- Left half of the leg drive's housing in a walking toy; 100,000 a year.
- Datum: crankshaft axis; x left from the toy's middle, y back, z up. The other half meets it at x = -4.
- Crankshaft: 5 mm, 87 rpm. The crank's 10 mm hub surrounds it from x 11.5 to 15.5.
- Gear pins: 2 x 26, centred on x = 0, at y 11.95, 22.45 and 32.45, z 0.
- Motor: axis x -4, z 0; can y 45.45 to 70.45, 20.1 high, 15.1 wide; end bosses 6.1.
- Shoulder pin: 8 mm, x 15.5 to 20.9, y 0; its axis rises from z 12 to 18 and must be guided fore and aft.
- Hind lever turns at y 76, z 1; its bore, 8.36 narrowing outward to 8.2, spans x 15.5 to 23.4.
- Body sockets: 3.2 bore from x 15.3, at (y, z) 22, 16; 2, -16; 54, -16; 79, -12.
- A leaning child puts 350 N on the crank at x 22.4.

This half holds one end of every gear pin and of the crankshaft, so the gear centres come straight from the moulds and not from a stack of parts. At 87 rpm greased ABS can be its own bearing.

The leaning child decides the crankshaft's seat. Between journals at x ±10.3, the near one takes 350 x 32.7/20.6 = 555 N. On 5 x 1.7 mm that is 65 MPa, and ABS stands about 45. So the 5.1 bore runs only from 9.3 to 11.3, then steps up to 10.2 and goes on round the crank's hub to the outer face. The hub adds some 34 mm² once the shaft bends.

The box has 1.2 walls. Ribs cradle the motor's can and end bosses, and blind 2.04 seats hold the gear pins. Outside, two rails 1.9 thick stand 8.2 apart, from z 8.5 to 23, and guide the shoulder pin over its whole rise. A hollow 8 mm stub carries the hind lever. Four 3 mm pins enter the body's sockets, and three bosses take the screws from the other half.

The part in CadQuery (millimetres):

```python
"""Left gearbox half. Here z counts from the floor under the toy, so the crankshaft's axis lies at z 62; x and y are the brief's."""

import math
import cadquery as cq

BOX_WALL = 1.2
RIB = 1.25  # at the free edge
DRAFT = 0.6
PLAY = 0.15  # a side, on running fits
FIT = 0.2
PILOT_D, BOSS_D = 2.1, 5.2
SHOULDER = (0, 74)  # at the foot of its stroke
HIP = (76, 63)
THROW = 3
FORE_ARM = 15
DRIVE_Z = SHOULDER[1] - FORE_ARM + THROW
CRANK = (SHOULDER[0], DRIVE_Z)
MODULE = 0.5
PINION_TEETH = 10
SECOND_TEETH = 30
THIRD_TEETH = 32
OUTPUT_TEETH = 38
MESH_SET = 0.05  # the last pair stands so much closer, since its load opens it by 0.15 of play; contact ratio then 1.19
THIRD_Y = CRANK[0] + MODULE * (OUTPUT_TEETH + PINION_TEETH) / 2 - MESH_SET
SECOND_Y = THIRD_Y + MODULE * (THIRD_TEETH + PINION_TEETH) / 2
CROWN_Y = SECOND_Y + MODULE * (SECOND_TEETH + PINION_TEETH) / 2
MOTOR_Y = CROWN_Y + 13  # the can's front
CROWN_X, SECOND_X, THIRD_X = (-8, -6.7, -1.6), (-5, -2, 2), (-1.5, 1.5, 6)  # wheel from, wheel to, pinion to
GEAR_PIN_D = 2
GEAR_PIN_LONG = 26
SHAFT_D = 5
SHAFT_PLAY = 0.1
BOX_SEAM, BOX_HALF, BOX_R, BOX_LONG = -4, 15.2, 12.1, 69  # gearbox: seam, half width, end radius, between the ends' centres
BEARING_X = (9.3, 11.3)  # the crankshaft's; from there to the gearbox's face it goes on round the crank's hub
BOX_SCREWS = ((-11.5, 51.5), (44, 77.5), (66, 46.5))
CHEST_MOUNTS, RUMP_MOUNTS, MOUNT_D = ((22, 78), (2, 46)), ((54, 46), (79, 50)), 3
CRANK_HUB_D = 10
FORE_LEVER_X = (20.9, 23.9)
HIP_PIVOT_END = 23
RAIL_X, RAIL_WIDE, RAIL_Z = FORE_LEVER_X[0] - PLAY, 1.9, (70.5, 85)  # a shoulder's rails: face, width, from and to
PIVOT_D = 8
MOTOR_D = 20.1
MOTOR_FLATS = 15.1
MOTOR_LONG = 25
MOTOR_BOSS = 6.1
MOTOR_TAB = 6.6


def prism(y0, y1, z0, z1, start, end):
    """A rectangle in (y, z) drawn out between two x; it grows by the draft toward the end."""
    wide, high = y1 - y0, z1 - z0
    growth = 2 * abs(end - start) * math.tan(math.radians(DRAFT))
    return (
        cq.Workplane("YZ", origin=(start, (y0 + y1) / 2, (z0 + z1) / 2))
        .rect(wide, high)
        .workplane(offset=end - start)
        .rect(wide + growth, high + growth)
        .loft(ruled=True)
    )


def post(at, d, start, end, draft=DRAFT):
    """A round post or hole along x: d across at the start, and growing by the draft toward the end."""
    turn = math.radians(20)
    foot = cq.Plane(origin=(start, *at), xDir=(0, -math.sin(turn), math.cos(turn)), normal=(end - start, 0, 0))
    long = abs(end - start)
    if draft:
        solid = cq.Solid.makeCone(d / 2, d / 2 + long * math.tan(math.radians(draft)), long)
    else:
        solid = cq.Solid.makeCylinder(d / 2, long)
    return cq.Workplane(obj=solid.moved(cq.Location(foot)))


def gearbox_room(inset):
    """One side of the gearbox from its seam, inset under the outer faces."""
    radius = BOX_R - inset
    return (
        cq.Workplane("YZ", origin=(BOX_SEAM, CRANK[0] + BOX_LONG / 2, DRIVE_Z))
        .slot2D(BOX_LONG + 2 * radius, 2 * radius)
        .extrude(BOX_HALF - inset - BOX_SEAM, taper=DRAFT)
    )


def gearbox_mouths():
    """Notches in the seam for the motor's leads."""
    return (
        cq.Workplane("XZ", origin=(BOX_SEAM, BOX_LONG + 5, DRIVE_Z))
        .pushPoints([(0, MOTOR_TAB), (0, -MOTOR_TAB)])
        .circle(1)
        .extrude(-8)
    )


def guide(start, end, top=RAIL_Z[1], by=0):
    """The tab on each side wall that carries a shoulder's rails."""
    half_width = (PIVOT_D + FIT) / 2 + RAIL_WIDE + by
    return prism(SHOULDER[0] - half_width, SHOULDER[0] + half_width, RAIL_Z[0], top, start, end)


wall, face = BOX_HALF - BOX_WALL, BOX_HALF
inside = gearbox_room(BOX_WALL / 2)
half = gearbox_room(0)

for at in (*BOX_SCREWS, *CHEST_MOUNTS, *RUMP_MOUNTS):  # lugs outside the wall
    y, z = at
    inward = math.degrees(math.atan2(DRIVE_Z - z, min(max(y, CRANK[0]), CRANK[0] + BOX_LONG) - y))
    web_start = BOX_SEAM + 7 if at in BOX_SCREWS else face
    web = prism(y, y + 5, z - 0.7, z + 0.7, web_start, BOX_SEAM).rotate((0, y, z), (1, y, z), inward)
    if at in BOX_SCREWS:
        half = (
            half.union(post(at, BOSS_D, BOX_SEAM + 7, BOX_SEAM))
            .union(web)
            .union(post(at, 4.4, BOX_SEAM - 0.8, BOX_SEAM, 10))
            # The hole for a tapping screw, with its lead-in
            .cut(post(at, PILOT_D + 0.05, BOX_SEAM - 0.8, BOX_SEAM + 7, -DRAFT))
            .cut(post(at, PILOT_D - 0.2, BOX_SEAM - 0.35, BOX_SEAM - 0.8, 45))
        )
    else:
        half = (
            half.union(post(at, MOUNT_D, face + 3.5, BOX_SEAM))
            .union(post(at, MOUNT_D - 0.8, face + 3.9, face + 3.5, 45))
            .union(web)
        )

half = half.union(guide(BOX_SEAM, wall, DRIVE_Z + BOX_R + 0.1, -0.3))  # land for the core that forms the tab
half = half.cut(gearbox_room(BOX_WALL)).cut(gearbox_mouths())

# Motor cradle: two bulkheads for its bosses, two ribs for its can
back = MOTOR_Y + MOTOR_LONG + 0.15
for y, high in ((MOTOR_Y - RIB - 0.1, 14), (MOTOR_Y + 4, 14), (MOTOR_Y + 16, 14), (back, 4.8)):
    rib = prism(y, y + RIB, DRIVE_Z - high, DRIVE_Z + high, BOX_SEAM, face)
    half = half.union(rib.intersect(inside))  # ended inside the wall

can_plane = cq.Workplane("XZ", origin=(BOX_SEAM, MOTOR_Y + 1, DRIVE_Z))
can = (
    can_plane.circle(MOTOR_D / 2 + 0.05)
    .extrude(2 - MOTOR_LONG)
    .intersect(
        cq.Workplane("XZ", origin=(BOX_SEAM, MOTOR_Y + 1, DRIVE_Z))
        .rect(MOTOR_FLATS + 0.1, 2 * MOTOR_D)
        .extrude(2 - MOTOR_LONG)
    )
)
motor_bosses = (
    cq.Workplane("XZ", origin=(BOX_SEAM, MOTOR_Y - 3, DRIVE_Z))
    .circle((MOTOR_BOSS + 0.1) / 2)
    .extrude(-MOTOR_LONG - 6)
)
half = half.cut(can).cut(motor_bosses)

for y, span in ((CROWN_Y, CROWN_X), (SECOND_Y, SECOND_X), (THIRD_Y, THIRD_X)):  # seats of the gear pins
    at = (y, DRIVE_Z)
    end = span[-1] + 0.15
    floor, mouth = GEAR_PIN_LONG / 2 + 0.15, GEAR_PIN_LONG / 2 - 2.6
    half = (
        half.union(post(at, GEAR_PIN_D + 2.5, end, wall))
        .cut(post(at, GEAR_PIN_D + 0.04, floor, mouth, 0))
        .cut(post(at, GEAR_PIN_D + 0.04, mouth, end))
    )

inner, outer = BEARING_X  # a stepped bearing: it centres the crankshaft, and backs the crank's hub under a blow
half = (
    half.union(post(CRANK, CRANK_HUB_D + 3.2, outer - 1.4, wall))
    .union(post(CRANK, SHAFT_D + 3.2, inner, outer))
    .cut(post(CRANK, CRANK_HUB_D + FIT, outer, face))
    .cut(post(CRANK, SHAFT_D + SHAFT_PLAY, inner, outer, 0))
    .cut(post(CRANK, SHAFT_D - 0.1, inner + 0.4, inner, 45))
)

hip_pivot = post(HIP, PIVOT_D, HIP_PIVOT_END, face).edges(">X").chamfer(0.4)
half = half.union(hip_pivot).cut(post(HIP, PIVOT_D - 3, face, HIP_PIVOT_END))

half = half.union(guide(RAIL_X, wall))
slot = (PIVOT_D + FIT) / 2
half = half.cut(prism(SHOULDER[0] - slot, SHOULDER[0] + slot, DRIVE_Z + 6, 100, face, 25))

result = half
```
